Turning a regulator's knob must compress its range spring, and the setting must stay put. This part links the two. Heights are from the bonnet's foot, with the knob backed off.

1. The bonnet is 304 steel, with a 15 mm bore up to a roof at 32 and an M8 x 1 thread from there to its top at 42. The part goes in from below.
2. The spring's upper plate is at 26.1. It must be pushed down 4 mm in four turns, with 12 to 128 N on it, and should not be dragged round.
3. The knob has a socket 6 mm wide, from 46 to 55. An M3 set screw with a blunt tip enters from the side at 50, and the knob must not slip or pull off.
4. Backing off must end at a firm stop, with the part still captive.
5. Room air only; no gas reaches it.
6. 1,500 are needed a year.

An M8 x 1 thread climbs at about 2.5 degrees, well under the friction angle of steel on steel, so the spring can't turn the stem back. The bonnet is 304, which tends to gall against itself. I turn the stem from 17-4PH bar, sold already hardened, and passivate it. Dry, that pair can gall about as readily, so the thread must also get a smear of PFPE grease at assembly. Even greased, its friction angle is about 6 degrees, and the setting stays put.

The lower end tapers to a 4 mm flat on the spring plate. Its small radius keeps drag on the plate low, and 128 N there is only about 10 MPa. Above it an 11 mm collar meets the bonnet's roof at 32. That is the stop for backing off, and it keeps the stem from leaving through the top. A relief between collar and thread lets the thread be cut cleanly.

The thread ends in a shoulder at 46 that carries the knob. A 5.92 mm shaft fills the socket up to 54.5. The set screw drops into a 3.3 mm dimple, so it locks by shape, not only by friction.

The part in build123d (millimetres):

```python
"""Regulator stem. Its collar meets the bonnet's roof when it is backed off. The set screw pins the knob in a dimple."""

from math import radians, tan
from build123d import *

POINT = tan(radians(31))  # a drill's point, per mm of radius
PLAY = 0.08
STEM_D = 6
SOCKET = 9
SET_Z = 4
REG_TOP = 42
REG_ROOF = 32
REG_THREAD = 8
SPRING_PLATE_T = 2
DIMPLE_D = 3.3
DIMPLE_DEEP = 2.2
POPPET_LIFT = 0.3
RANGE_SPRING = dict(outer=14, wire=2.2, coils=5, free=22.2, fitted=21.8)  # 29 N/mm
RANGE_SET = 4  # turns, from 12 to 128 N; the poppet opens at 21 N, and 6.9 bar balance 88 N more
RANGE_TOP = POPPET_LIFT + 2 * SPRING_PLATE_T + RANGE_SPRING["fitted"]
KNOB_Z = 34
KNOB_ROOF = REG_TOP + RANGE_SET - KNOB_Z
STAND = (Align.CENTER, Align.CENTER, Align.MIN)
CUT = Mode.SUBTRACT


def outline(*points):
    """Half section of a turned piece, from (diameter, z) or (diameter, z, corner radius)."""
    with BuildSketch(Plane.XZ) as half:
        Polygon(*[(p[0] / 2, p[1]) for p in points], align=None)
        for d, z, r in [p for p in points if len(p) == 3]:
            fillet(half.vertices().sort_by_distance((d / 2, z))[0], r)
    return half.sketch.faces()


def drilled(at, along, d, depth):
    with Locations(Plane(at, z_dir=along)):
        Cylinder(d / 2, depth, align=STAND, mode=CUT)
        with Locations((0, 0, depth)):
            Cone(d / 2, 0, d / 2 * POINT, align=STAND, mode=CUT)


shaft, collar, shoulder = STEM_D - PLAY, REG_ROOF, KNOB_Z + KNOB_ROOF
top, core = shoulder + SOCKET - 0.5, REG_THREAD - 1.4
with BuildPart() as stem:
    revolve(outline((0, RANGE_TOP), (4, RANGE_TOP), (11, RANGE_TOP + 3.5), (11, collar), (core, collar), (core, collar + 2),
                    (REG_THREAD, collar + 2), (REG_THREAD, shoulder - 0.4), (REG_THREAD - 0.8, shoulder), (shaft, shoulder),
                    (shaft, top - 0.3), (shaft - 0.6, top), (0, top)))
    drilled((STEM_D / 2, 0, shoulder + SET_Z), (-1, 0, 0), DIMPLE_D, DIMPLE_DEEP)

result = stem.part
```
